The user of a coil winder changes bobbins many times a day and tightens this nut with bare fingers. It runs on the spindle's M10 × 1.5 thread and presses on the flat back of a 25 mm steel cone, bore 10.1 mm. It must give at least 140 N of clamp force, hold while the spindle turns at up to 800 r/min, and come off without a tool.

The thread leaves 18 mm for the nut behind the longest bobbin. Fingers may be oily. 5,000 a year.

Clamping 140 N through an M10 thread with a friction of 0.2 takes about 0.4 N m, counting thread and face. On a 22 mm diameter that is 0.4 / 0.022 = 18 N from finger and thumb, which is comfortable. The diameter also stays inside the 25 mm cone.

The nut is 10 mm long, so it has about six turns of thread and fits the 18 mm with room to spare. The 1.5 mm pitch is fine enough to hold itself by friction.

I turn it from free-cutting bar. The rim has 44 straight grooves, about 1.6 mm apart, for oily fingers. The outer edge has a 2.5 mm chamfer and the edge at the cone 1 mm, which leaves a broad pressing face. Both ends of the thread are chamfered so that it starts easily.

The part in build123d (millimetres):

```python
"""Knurled nut."""

from build123d import *

EDGE = 0.5
THREAD = 10
NUT_D = 22
NUT_L = 10
NUT_EDGES = (1, 2.5)
KNURLS = 44


def outline(*corners):
    """A polygon; a corner (x, y, r) is rounded."""
    with BuildSketch() as sketch:
        Polygon(*[c[:2] for c in corners], align=None)
        for x, y, r in (c for c in corners if len(c) == 3):
            fillet(sketch.vertices().sort_by_distance((x, y, 0))[0], r)
    return sketch.sketch


def turned(*corners):
    """An outline of (radius, z) revolved about z."""
    with BuildPart() as part:
        with BuildSketch(Plane.XZ):
            add(outline(*corners))
        revolve(axis=Axis.Z)
    return part.part


def bored(bore, *outside):
    """A turned piece with a chamfered bore."""
    b, start, end = bore / 2, outside[0][1], outside[-1][1]
    return turned((b, start + EDGE), (b + EDGE, start), *outside, (b + EDGE, end), (b, end - EDGE))


def nut_blank():
    r, (inner, outer) = NUT_D / 2, NUT_EDGES
    return bored(THREAD, (r - inner, 0), (r, inner), (r, NUT_L - outer), (r - outer, NUT_L))


with BuildPart() as nut:
    add(nut_blank())
    with BuildSketch():
        with PolarLocations(NUT_D / 2, KNURLS):
            Rectangle(0.6, 0.6, rotation=45)
    extrude(amount=NUT_L, mode=Mode.SUBTRACT)

result = nut.part
```
